A small humanoid robot has two upright trunk members, each joining a shoulder drive to a hip drive. Design that member; one design serves left and right.

Datum: its middle; x sideways, y to the back, z up.
- Drive seats meet its ends at z = ±87.5. Each has an 18.6 mm square plug, 18 mm long, that enters it.
- Braces lie on the inner side face, x = 12.5 from the middle. Their M3 screws pass into the plugs at y = ±4, z = ±75.5.
- A back rail lies on the rear face, y = 12.5. Its M4 screws enter the plugs at x = 0, z = ±82.
- Covers lie on the outer side face, 12.5 from the middle, held by M2.5 screws at y = 7.5 or -7.5, z = 46.75 and -53.25.
- Load: 112 N along it and 8.2 N m sideways bending at either end.
- Indoors, dry. Four a year.

The plugs and the flat faces on three sides point straight to stock square tube: 25 mm outside with a 3 mm wall leaves a 19 mm bore, 0.2 mm clear of the plug all round. I saw it to 175 mm from 6061-T6 and drill it.

Strength doesn't set the wall. At the brace holes the section modulus is about 1300 mm³, so 8.2 N m gives 6 MPa. The cover screws do: they thread straight into the tube, and 3 mm gives an M2.5 screw six turns.

The brace and cover holes go through both side walls, so the same piece works on either side of the robot. The M4 holes pass the rear wall only. Two shallow flutes, 6 mm wide and 1 mm deep, are milled down the front.

CAD program (build123d, mm):

```python
"""Column. Square tube; the front face is fluted."""

from collections import namedtuple
from build123d import *

CLEAR = {2: 2.2, 2.5: 2.7, 3: 3.4, 4: 4.5}
Servo = namedtuple("Servo", "name wide long deep head horn proud boss pcd thread reach end_holes side_holes corners")
SMALL = Servo("Small", 28.5, 46.5, 34, 11.25, 20.5, 2, 8, 16, 2, 2, (16, 12), (24, 12), (40, 22))
SHOULDER_Z, HIP_Z = 543, 257.5
COLUMN, COLUMN_WALL = 25, 3
FLUTE_X, FLUTE_WIDE, FLUTE_DEEP = 7, 6, 1
SEAT_HIGH = 20
COLUMN_LOW = HIP_Z + SMALL.long - SMALL.head + SEAT_HIGH
COLUMN_LONG = SHOULDER_Z - HIP_Z - 2 * (SMALL.long - SMALL.head + SEAT_HIGH)
COLUMN_Z = COLUMN_LOW + COLUMN_LONG / 2
WING_SCREW = 12
WING_SCREW_Y = 4
RAIL_SCREWS = (5.5, -6)
COVER_Z = 397
COVER_SCREW_Y = 7.5
COVER_SCREW_Z = 50
X = Vector(1, 0, 0)
Y = Vector(0, 1, 0)
BASE = (Align.CENTER, Align.CENTER, Align.MIN)


def grid(a, b):
    return [(i * a / 2, j * b / 2) for i in (-1, 1) for j in (-1, 1)]


def bosses(points, along, d, long, mode=Mode.ADD):
    with Locations(*(Plane(Vector(p), z_dir=along) for p in points)):
        Cylinder(d / 2, long, align=BASE, mode=mode)


def drill(points, along, d, deep):
    bosses(points, along, d, deep, Mode.SUBTRACT)


with BuildPart() as column:
    Box(COLUMN, COLUMN, COLUMN_LONG)
    Box(COLUMN - 2 * COLUMN_WALL, COLUMN - 2 * COLUMN_WALL, COLUMN_LONG, mode=Mode.SUBTRACT)
    with Locations((-FLUTE_X, -COLUMN / 2), (FLUTE_X, -COLUMN / 2)):
        Box(FLUTE_WIDE, 2 * FLUTE_DEEP, COLUMN_LONG, mode=Mode.SUBTRACT)
    drill([(-COLUMN / 2, y, z) for y, z in grid(2 * WING_SCREW_Y, COLUMN_LONG - 2 * WING_SCREW)], X, CLEAR[3], COLUMN)
    drill([(0, COLUMN / 2, end * (COLUMN_LONG / 2 - RAIL_SCREWS[0])) for end in (-1, 1)], -Y, CLEAR[4], COLUMN_WALL)
    drill([(-COLUMN / 2, y, z + COVER_Z - COLUMN_Z) for y, z in grid(2 * COVER_SCREW_Y, 2 * COVER_SCREW_Z)], X, 2.5, COLUMN)

result = column.part
```
